A site worker in gloves sets a heating transformer to one of five voltages with a hand crank. We need the fixed plate under the crank that locks each setting, shows it, and ends the travel. 300 a year.

From the shaft's axis:
- The plate lies on a fixed steel sleeve, 50 mm across, with a spigot 30 mm in diameter and 6 mm high.
- The crank is 30 mm wide and turns 1 mm above the plate. Its settings are 80 degrees apart, and the middle one points to the front. It must not pass the outer two. The settings give 55, 65, 75, 85 and 95 V, counterclockwise from above.
- A sprung index pin, 6 mm thick, comes down from the crank at radius 55.
- The crank has a 12 mm sight hole at radius 80.
- For the end stop, use a standard 5 mm spring pin.

The worker pushes with about 65 N at radius 112. Nothing else stands within 100 mm of the axis. The place is under a hood outdoors, at down to -40 °C, with snow when the hood is open.

The plate has three jobs, and a flat disc of 6 mm mild steel does them all. It is laser-cut, stamped, welded to the sleeve and painted against snow.

The 30.2 mm bore centres it on the spigot. Five 6.6 mm holes at radius 55 take the index pin with 0.3 mm of play each way, so it drops in easily. They are drilled in a jig that centres in the bore, because they set where the tap changer stops.

The outer settings lie 160 degrees either side of the front, which leaves 40 degrees at the rear. One 5 mm pin there stops both sides of the crank. A standard 5 mm spring pin is 5.4 to 5.6 mm thick where it stands free, so its hole lies at radius (15 + 2.8) / sin 20° = 52.0 mm. At 51.2 mm, which would suit a pin of just 5 mm, the crank could stop 0.34 mm short of the outer index holes. That is more than their play, and the index pin wouldn't drop. With the thinnest pin the crank can now go 0.11 mm too far, which is within the play. The stop pin's hole is drilled in the same jig. A push of 65 N on the crank loads it with 65 x 112 / 49 = 149 N.

The disc is 160 mm across, so its rim lies under the sight hole. A notch 3 mm deep marks each setting there, and can't wear off like print. But the notches are all alike and don't show which voltage is set, so each voltage is stamped beside its setting, in figures 8 mm high and 0.5 mm deep. They lie 25 mm to the side of the crank's middle line, at least 3 mm clear of the crank. For the outer two, that is the side away from the stop pin. The hood opens at the rear, so all figures are upright from there, and 65 and 85 lie on the rear side of the crank, which would hide them on its front side.

The model, in FreeCAD:

```python
"""Tap dial. Origin: on the shaft's axis, in the underside. The front is -Y, where the middle notch points."""

import math

import FreeCAD as App
import Part
from FreeCAD import Vector

WELD_GAP = 0.2
HEATING_TURNS = (11, 13, 15, 17, 19)
TAP_STEP = 80
TAP_SWING = (len(HEATING_TURNS) - 1) * TAP_STEP / 2
SPIGOT_D = 30
DIAL_D = 160
DIAL_T = 6
INDEX_R = 55
LEVER_W = 30
INDEX_HOLE = 6.6
TICK = 3
PIN_D = 5
PIN_FREE_D = 5.6  # a spring pin is thicker where it stands free
STOP_R = (LEVER_W + PIN_FREE_D) / 2 / math.sin(math.radians(TAP_SWING))  # one pin stops the lever at both ends
VOLTS = (55, 65, 75, 85, 95)
VOLTS_WAY = (1, -1, 1, 1, -1)  # side of the lever: 1 is counterclockwise
VOLTS_R, VOLTS_ASIDE = 60, 25  # along the lever's middle line, and to its side
FIGURE_W, FIGURE_H, FIGURE_PITCH = 5, 8, 6.5
STROKE, STAMP_DEPTH = 1, 0.5
FIGURES = {  # the corners of each figure's line
    "5": ((1, 2), (0, 2), (0, 1), (1, 1), (1, 0), (0, 0)),
    "6": ((1, 2), (0, 2), (0, 0), (1, 0), (1, 1), (0, 1)),
    "7": ((0, 2), (1, 2), (1, 0)),
    "8": ((1, 1), (0, 1), (0, 2), (1, 2), (1, 0), (0, 0), (0, 1)),
    "9": ((1, 1), (0, 1), (0, 2), (1, 2), (1, 0), (0, 0)),
}


def polar(radius, angle):
    return Vector(radius * math.cos(math.radians(angle)), radius * math.sin(math.radians(angle)), 0)


angles = [k * TAP_STEP - TAP_SWING - 90 for k in range(len(HEATING_TURNS))]
dial = Part.makeCylinder(DIAL_D / 2, DIAL_T)
cutters = [Part.makeCylinder((SPIGOT_D + WELD_GAP) / 2, DIAL_T)]
cutters += [Part.makeCylinder(INDEX_HOLE / 2, DIAL_T, polar(INDEX_R, a)) for a in angles]
cutters.append(Part.makeCylinder(PIN_D / 2, DIAL_T, Vector(0, STOP_R, 0)))

side = TICK * math.sqrt(2)
notch = Part.makeBox(side, side, DIAL_T, Vector(-side / 2, -side / 2, 0))
for a in angles:  # a notch marks each tap
    cutters.append(notch.rotated(Vector(0, 0, 0), Vector(0, 0, 1), a + 45).translated(polar(DIAL_D / 2, a)))

for volts, way, a in zip(VOLTS, VOLTS_WAY, angles):  # stamped figures, upright from the rear
    middle = polar(VOLTS_R, a) + polar(VOLTS_ASIDE, a + 90 * way)
    for figure, shift in zip(str(volts), (-FIGURE_PITCH / 2, FIGURE_PITCH / 2)):
        points = [middle - Vector(shift + (u - 0.5) * (FIGURE_W - STROKE), (v - 1) * (FIGURE_H - STROKE) / 2, 0) for u, v in FIGURES[figure]]
        for p, q in zip(points, points[1:]):
            corner = Vector(min(p.x, q.x) - STROKE / 2, min(p.y, q.y) - STROKE / 2, DIAL_T - STAMP_DEPTH)
            cutters.append(Part.makeBox(abs(p.x - q.x) + STROKE, abs(p.y - q.y) + STROKE, STAMP_DEPTH, corner))

result = dial.cut(cutters).removeSplitter()
Part.show(result)
```
